A plug-in fan module is locked in its bay by a sliding latch; please design the slide. Datum: front face centre, x right, y inward, z up, mm.

It moves 3.2 to the right behind a 0.8 grille of 5 mm pitch hexagons, and must let air through. The housing's left wall is at x -40 to -39.2, with slots for the latch at z ±11, 1.6 high, from y 5.4 to 13.3. The bay's wall begins at x -41.35, with windows at z ±11 that start at y 4. Going in, the bay's edge must push the latch back, dry. Pulled out, each window loads it with 50 N.

A release button outside needs two supports through grille openings, x 27 to 32.2, 7.8 high at z ±4.8; they also stop the slide at home. A spring 4 in diameter, 0.5 wire, 15 long when fitted, pushes left from a fixed face at x 3, y 3.3. Retainer rails lie behind y 4.2 at z ±5.8, 2.2 wide. Volume: 60,000.

The pull decides the form. I stamp the slide from 1.0 mm DC01 steel, zinc plated, and fold it into a shallow channel 23 high. The two catches lie in the planes of its flanges, so 50 N loads each one edgewise: about 2.7 mm of lever on a section 1 x 7.6 gives 14 MPa.

The catches reach x -43.2, 1.85 into the bay's wall, and the 3.2 stroke draws them flush with the housing. Their fronts are square. Behind is a ramp at 20° to the travel, which would lock only near a friction of 0.7, then a chamfer that leads on from the housing's wall.

At the other end two prongs, 7.2 wide, fold forward through the grille for the button. The spring sits in a window, over a 2.4 wide tongue that enters its coils. The rest is pierced with hexagons on the grille's own pitch, so the holes line up when latched.

The part in CadQuery (millimetres):

```python
"""Latch slide."""

import cadquery as cq
from math import cos, radians, sin, tan

THIN = 0.8
THICK = 1.0
BEND_R = 0.5
THICK_BEND = THICK + BEND_R
PLAY = 0.2
SLIP = 0.3
RELIEF = THICK_BEND + 0.6
SKID_X = 41.1
WIDTH = 80
HEX_PITCH, HEX_COLUMNS, HEX_ROWS = 5, 15, 18  # the webs are as wide as the sheet is thick
ROW = HEX_PITCH * cos(radians(30))
LANCE_X = 3
HANDLE_OUT = 22
HANDLE_RIGHT = 39.6
POST_W = 7
RETURN_T = 4
DRAFT = 0.7
POST_LEFT = HANDLE_RIGHT - POST_W
SLIDE_H, SLIDE_Y, SLIDE_LEFT, SLIDE_RIB = 23, 2.8, -31.5, 6.4
STROKE = 3.2
PRONG_W, PRONG_Z, PRONG_OUT = 7.2, 4.8, 13
BUTTON_WALL = 1.2
BUTTON_OUT = HANDLE_OUT - RETURN_T - SLIP
BUTTON_R = 1.7
PRONG_X = POST_LEFT - (BUTTON_OUT - BUTTON_R) * tan(radians(DRAFT)) - STROKE - BUTTON_WALL  # squeezed, the button meets the handle
CATCH_FRONT, CATCH_REAR, CATCH_LAND, CATCH_RAMP = 5.5, 13.1, 0.5, 20  # the ramp cams dry, up to a friction of 0.65
SPRING_D = 4
SPRING_WIRE = 0.5
SPRING_FITTED = 15


def across(y):
    """The plane at depth y, with the module's x and z; its normal points out of the bay."""
    return cq.Workplane("XZ", origin=(0, y, 0))


def honeycomb(width, height, web, lands):
    """Hexagons in a field about the axis, cut off at its rim and at the lands (x0, x1, z0, z1) that stay solid."""
    cells = [((c - HEX_COLUMNS // 2 - r % 2 / 2) * HEX_PITCH, (r - HEX_ROWS // 2) * ROW) for r in range(HEX_ROWS + 1) for c in range(HEX_COLUMNS + r % 2)]
    radius = (HEX_PITCH - web) / 2 / cos(radians(30))
    hexagon = [(radius * cos(radians(a)), radius * sin(radians(a))) for a in range(30, 390, 60)]
    field = across(SLIDE_Y)
    for x, z in cells:
        field = field.polyline([(x + dx, z + dz) for dx, dz in hexagon]).close()
    field = field.extrude(-THICK).intersect(across(SLIDE_Y).rect(width, height).extrude(-THICK))
    for x0, x1, z0, z1 in lands:
        field = field.cut(across(SLIDE_Y).moveTo(x0, z0).rect(x1 - x0, z1 - z0, centered=False).extrude(-THICK))
    return field


rib, tip = (SLIDE_H - THICK) / 2, -WIDTH / 2 - STROKE
seat, neck = LANCE_X - SPRING_FITTED, SLIDE_H / 2 - RELIEF
knee = CATCH_FRONT + CATCH_LAND + (-SKID_X - tip) / tan(radians(CATCH_RAMP))

length = PRONG_X - 3 - SLIDE_LEFT
channel = (
    cq.Workplane("XY", origin=(SLIDE_LEFT, SLIDE_Y, 0))
    .box(length, SLIDE_RIB - SLIDE_Y, SLIDE_H, centered=(False, False, True))
    .edges("|X and <Y")
    .fillet(THICK_BEND)
)
hollow = (
    cq.Workplane("XY", origin=(SLIDE_LEFT, SLIDE_Y + THICK, 0))
    .box(length, SLIDE_RIB - SLIDE_Y - THICK, SLIDE_H - 2 * THICK, centered=(False, False, True))
    .edges("|X and <Y")
    .fillet(BEND_R)
)
slide = channel.cut(hollow)

# Two catches in the planes of the ribs: a square front, a ramp that ends 0.25 short of the bay's wall, and a chamfer on to the housing's wall
catch = [
    (tip, CATCH_FRONT),
    (SLIDE_LEFT + 12, CATCH_FRONT),
    (SLIDE_LEFT + 12, SLIDE_RIB),
    (SLIDE_LEFT + 7.5, CATCH_REAR),
    (-WIDTH / 2, CATCH_REAR),
    (-SKID_X, knee),
    (tip, CATCH_FRONT + CATCH_LAND),
]
for z in (-rib, rib):
    slide = slide.union(cq.Workplane("XY", origin=(0, 0, z - THICK / 2)).polyline(catch).close().extrude(THICK))

# Two prongs for the button; the shoulders beside them ride on the grille
prongs = (
    cq.Workplane("XY", origin=(0, -PRONG_OUT, 0))
    .box(PRONG_X, PRONG_OUT + SLIDE_Y + THICK, 2 * neck, centered=(False, False, True))
    .edges("|Z and >X and >Y")
    .fillet(THICK_BEND)
)
inside = (
    cq.Workplane("XY", origin=(0, -PRONG_OUT, 0))
    .box(PRONG_X - THICK, PRONG_OUT + SLIDE_Y, 2 * neck, centered=(False, False, True))
    .edges("|Z and >X and >Y")
    .fillet(BEND_R)
)
slide = slide.union(prongs.cut(inside))
strips = across(THIN + PLAY).rarray(1, 2 * PRONG_Z, 1, 2).rect(WIDTH, PRONG_W).extrude(HANDLE_OUT)
gaps = across(THIN + PLAY).rect(WIDTH, SLIDE_H).extrude(HANDLE_OUT).cut(strips)
slide = slide.cut(gaps).edges("|X and <Y").fillet(1)

# the spring's window and tongue
tongue = (
    across(SLIDE_Y)
    .center(seat, 0)
    .slot2D(SPRING_FITTED, SPRING_D - 2 * SPRING_WIRE - 2 * SLIP)
    .extrude(-THICK)
)
window = (
    across(SLIDE_Y)
    .center(seat, 0)
    .rect(SPRING_FITTED + THIN + 2 * SLIP, SPRING_D + 2 * SLIP, centered=(False, True))
    .extrude(-THICK)
    .cut(tongue)
)
slide = slide.cut(window)
slide = slide.cut(honeycomb(12 * HEX_PITCH, 4 * ROW, THICK, [(-15, 7.5, -ROW, ROW), (20, 40, -40, 40)]))

result = slide
```
